Needed: ten crossbars a year for the front of a rover's box frame, two in each rover, one above the other. Positions are from the bar's middle.

- It spans between two corner posts whose facing sides are 440 mm apart. The posts are 20 mm slotted profile with a 6.2 mm slot mouth, an 11 mm room behind it and lips 1.8 mm thick.
- Three uprights stand between the two crossbars and butt against them squarely. They have M5 threads in their ends: the middle one two, at 10 mm to either side, the outer ones one each, at 34 mm.
- Sheet parts and hinges are screwed to its outer faces with M4, at places that differ between the upper and the lower bar.
- The rover may be lifted by the bar's middle, with 200 N.
- Abrasive dust, no water.

Since the sheet parts sit at different places on the upper and lower bar, I want fixing points anywhere along the length. Slotted 20 x 20 profile in 6063 gives them, and one piece then serves both positions. It is sawn to 440 mm.

Lifted in the middle, it sees 200 x 0.44/4 = 22 N m. With a section modulus of about 710 mm³ that is 31 MPa, which is low for this alloy.

The ends are tapped M5, 14 mm deep, in the profile's own core hole. A 12 mm screw whose head sits under the post's 1.8 mm lip has 10.2 mm of thread in the bar. The uprights' screws have their heads in this bar's slot in the same way. Their key comes from the bar's far side, through four 5 mm cross holes at 10 and 34 mm to either side of the middle.

CAD program (CadQuery, mm):

```python
"""Front rail."""

import cadquery as cq

SIDES = (-1, 1)
PROFILE, PROFILE_R, CORE_D = 20, 1.5, 4.2
SLOT_W, SLOT_LIP, SLOT_ROOM, SLOT_WALL, SLOT_DEPTH = 6.2, 1.8, 11, 3.4, 6.1
END_THREAD, END_THREAD_DEPTH, KEY_HOLE = 5, 14, 5  # screws in the rails' ends and holes for their key
HALF = PROFILE / 2
FRAME_W = 480
END_RAIL_L = FRAME_W - 2 * PROFILE
FRONT_POST_Y = 34


def profile(length):
    """A length of 20 x 20 slotted profile."""
    floor = SLOT_ROOM / 2 - (SLOT_DEPTH - SLOT_WALL)
    half_slot = [(SLOT_W / 2, HALF), (SLOT_W / 2, HALF - SLOT_LIP), (SLOT_ROOM / 2, HALF - SLOT_LIP), (SLOT_ROOM / 2, HALF - SLOT_WALL), (floor, HALF - SLOT_DEPTH)]
    slot = (
        cq.Workplane("XY")
        .polyline(half_slot[::-1] + [(-x, y) for x, y in half_slot])
        .close()
        .extrude(length / 2, both=True)
    )
    body = cq.Workplane("XY").box(PROFILE, PROFILE, length).edges("|Z").fillet(PROFILE_R)
    for turn in (0, 90, 180, 270):
        body = body.cut(slot.rotate((0, 0, 0), (0, 0, 1), turn))
    return body.cut(cq.Workplane("XY").circle(CORE_D / 2).extrude(length / 2, both=True))


along_y = [s * y for s in SIDES for y in (HALF, FRONT_POST_Y)]
key_holes = (
    cq.Workplane("XZ")
    .pushPoints([(0, z) for z in along_y])
    .circle(KEY_HOLE / 2)
    .extrude(HALF, both=True)
)

result = (
    profile(END_RAIL_L)
    .faces(">Z").workplane(origin=(0, 0, 0)).hole(END_THREAD, END_THREAD_DEPTH)
    .faces("<Z").workplane(origin=(0, 0, 0)).hole(END_THREAD, END_THREAD_DEPTH)
    .cut(key_holes)
)
```
